The levelling linkage of a palletizing robot needs a fixed point beside the shoulder, and this part provides it. Datum: x from the slew axis, forward positive; y outward from the arm's middle plane; z from the machined iron pad you stand on. That pad spans x −380 to −138 and y 72 to 214, and is 28 mm thick.

You carry a link pin with its axis along y at x −130, z 247. Its head, Ø72 and 24 long, sinks into your face at y 182, and it is tightened from behind. The link runs in the plane y 214 and pulls or pushes with up to 10 kN, in directions from 40° behind vertical to level forward. The pin's place sets how level the load stays, also after the part has been off.

Above z 100, keep inside y 182. Stay behind x −55, where the arm swings back; above z 270 it comes further, so from there your limit leans back 40° from vertical. 600 a year, painted, indoors.

The pin overhangs the pad's front edge, so the post leans forward from a broad foot. Ductile iron, sand cast without cores, gives that shape in one piece, with the parting along its middle plane.

The upright is a plate 42 mm thick, recessed 11 mm on both sides and with a triangular window. At the top a boss, 64 mm long and about Ø122, holds the pin: a Ø72 seat 24 deep, six M8 screws from behind, and a middle thread that jacks the pin out.

The foot is 210 × 138 mm and 24 thick. A pull of 10 kN, 40° behind vertical, is the worst and tips it backward with 2.4 kN m. The two groups of four M12 screws average 139 mm apart; with the lift and the sideways moment added, the worst screw sees about 7 kN. Two reamed Ø10 holes, set diagonally, bring the post back to its place. The foot is faced and reamed first, and the pin seat is bored from those holes.

The part in CadQuery (millimetres):

```python
"""Link post, drawn flat: x as in the brief, y up with the pad's face at 733, z outward from the arm's middle plane."""

import math
import cadquery as cq

SHOULDER = (285, 750)
SHORT_SIDE = 475
REAR_HORN = 151
DRAFT = 1.5


def polar(radius, angle, centre=(0, 0)):
    return centre[0] + radius * math.cos(math.radians(angle)), centre[1] + radius * math.sin(math.radians(angle))


def ring(d, count, first=0):
    return [polar(d / 2, first + 360 * k / count) for k in range(count)]


POST_EYE = polar(SHORT_SIDE, REAR_HORN, SHOULDER)
DOWEL = 10
CLEAR = {3: 3.4, 4: 4.5, 5: 5.5, 6: 6.6, 8: 9, 10: 11, 12: 13.5, 16: 17.5, 20: 22}
COUNTERBORE = {4: 8, 6: 11, 8: 15, 10: 18, 12: 20, 16: 26, 20: 33}


def outline(corners, z):
    """A closed wire through corners (x, y, radius)."""
    ends = []
    for before, (x, y, radius), after in zip(corners[-1:] + corners, corners, corners[1:] + corners):
        here = cq.Vector(x, y, z)
        a = (cq.Vector(before[0], before[1], z) - here).normalized()
        b = (cq.Vector(after[0], after[1], z) - here).normalized()
        half = a.getAngle(b) / 2
        run = radius / math.tan(half)
        crown = here + (a + b).normalized() * (radius / math.sin(half) - radius)
        ends.append((here + a * run, crown, here + b * run))
    edges = []
    for (start, crown, end), following in zip(ends, ends[1:] + ends):
        edges.append(cq.Edge.makeThreePointArc(start, crown, end))
        edges.append(cq.Edge.makeLine(end, following[0]))
    return cq.Wire.assembleEdges(edges)


def inset(corners, by):
    """The same outline, moved inward."""
    hand = math.copysign(1, sum(p[0] * q[1] - q[0] * p[1] for p, q in zip(corners, corners[1:] + corners)))
    moved = []
    for before, (x, y, radius), after in zip(corners[-1:] + corners, corners, corners[1:] + corners):
        a = cq.Vector(x - before[0], y - before[1]).normalized()
        b = cq.Vector(after[0] - x, after[1] - y).normalized()
        shift = cq.Vector(-a.y - b.y, a.x + b.x) * (hand * by / (1 + a.dot(b)))
        moved.append((x + shift.x, y + shift.y, max(radius - by * math.copysign(1, hand * a.cross(b).z), 2)))
    return moved


def oblong(x0, y0, x1, y1, radius):
    return [(x0, y0, radius), (x1, y0, radius), (x1, y1, radius), (x0, y1, radius)]


def stack(levels):
    """A solid with straight sides through levels (height, corners)."""
    return cq.Workplane(obj=cq.Solid.makeLoft([outline(corners, z) for z, corners in levels], True))


def prism(corners, z0, z1, edge, draft=DRAFT):
    """Full size at z0 and drafted toward z1, where its edge is rounded: a pad, or the sand that forms a pocket."""
    body = stack([(z0, corners), (z1, inset(corners, abs(z1 - z0) * math.tan(math.radians(draft))))])
    return body.faces(">Z" if z1 > z0 else "<Z").edges().fillet(edge)


def slab(corners, z0, parting, z1, edge=0, draft=DRAFT):
    """Full size at the parting and drafted both ways; with a negative draft, the sand that forms a window."""
    body = stack([(z, inset(corners, abs(z - parting) * math.tan(math.radians(draft)))) for z in (z0, parting, z1)])
    return body.faces("|Z").edges().fillet(edge) if edge else body


def boss(centre, radius, z0, parting, z1, edge=3):
    """A round boss, drafted both ways from the parting."""
    side = [(radius - abs(z - parting) * math.tan(math.radians(DRAFT)), z) for z in (z0, parting, z1)]
    return (
        cq.Workplane("XZ", origin=(*centre, 0))
        .polyline([(0, z0), *side, (0, z1)])
        .close()
        .revolve(360, (0, 0, 0), (0, 1, 0))
        .faces("|Z")
        .edges()
        .fillet(edge)
    )


LEAD_IN = 1

EYE_RADIUS = 59
EYE_GAP = 4
CARRIER_LENGTH = 64
PIN_HEAD, PIN_SUNK, PIN_SCREWS = 72, 24, ring(52, 6, 30)
LINK_FAR = 186

TOWER_TOP = 733
POST_SCREWS = [(x, y) for x in (-320, -294, -181, -155) for y in (-90, -196)]
POST_DOWELS = [(-268, -90), (-207, -196)]
POST_FACE, POST_FOOT = LINK_FAR - EYE_GAP, 24
POST_PARTING, POST_SIDES = 143, (122, 164)
POST_OUTLINE = [(-330, TOWER_TOP + 12, 2), (-138, TOWER_TOP + 12, 2), (-112, 870, 500), (-84, 972, 10), (-176, 1004, 10), (-290, 896, 300)]
POST_WINDOW = [(-266, 774, 5), (-211, 774, 5), (-198, 908, 5)]
POST_RECESS = [(-187, 768, 5), (-110, 768, 5), (-70, 912, 5), (-160, 912, 5)]
POST_BASE = oblong(-346, 74, -136, 212, 8)
POST_BACK = cq.Workplane(cq.Plane((*POST_EYE, POST_FACE - CARRIER_LENGTH), (1, 0, 0), (0, 0, -1)))
POST_BOLTS = cq.Workplane(cq.Plane((0, TOWER_TOP + POST_FOOT, 0), (1, 0, 0), (0, 1, 0)))


def post_casting():
    post = slab(POST_OUTLINE, POST_SIDES[0], POST_PARTING, POST_SIDES[1])
    for side, way in zip(POST_SIDES, (-1, 1)):
        post = post.cut(prism(POST_RECESS, side + way, side - 11 * way, 3, 4))
    base = oblong(POST_BASE[0][0], TOWER_TOP - 10, POST_BASE[1][0], TOWER_TOP + POST_FOOT, 4)
    return (
        post.cut(slab(POST_WINDOW, POST_SIDES[0] - 1, POST_PARTING, POST_SIDES[1] + 1, draft=-3))
        .union(boss(POST_EYE, EYE_RADIUS + 2, POST_FACE - CARRIER_LENGTH, POST_PARTING, POST_FACE))
        .union(slab(base, POST_BASE[0][1], POST_PARTING, POST_BASE[2][1], 2, 1))
        .cut(cq.Workplane("XZ", origin=(0, TOWER_TOP, 0)).rect(1000, 1000).extrude(50))
    )


pin_seat = (
    cq.Workplane("XZ", origin=(*POST_EYE, POST_FACE))
    .polyline([(0, -PIN_SUNK), (PIN_HEAD / 2, -PIN_SUNK), (PIN_HEAD / 2, -LEAD_IN), (PIN_HEAD / 2 + LEAD_IN, 0), (PIN_HEAD / 2 + LEAD_IN, 0.5), (0, 0.5)])
    .close()
    .revolve(360, (0, 0, 0), (0, 1, 0))
)

post = post_casting().cut(pin_seat)
post = post.copyWorkplane(POST_BACK).pushPoints(PIN_SCREWS).cboreHole(CLEAR[8], COUNTERBORE[8], 9)
post = post.copyWorkplane(POST_BACK).pushPoints([(0, 0)]).hole(10)  # the middle thread jacks the pin out
post = post.copyWorkplane(POST_BOLTS).pushPoints(POST_SCREWS).cboreHole(CLEAR[12], 22, 2)
post = post.copyWorkplane(POST_BOLTS).pushPoints(POST_DOWELS).hole(DOWEL)

result = post
```
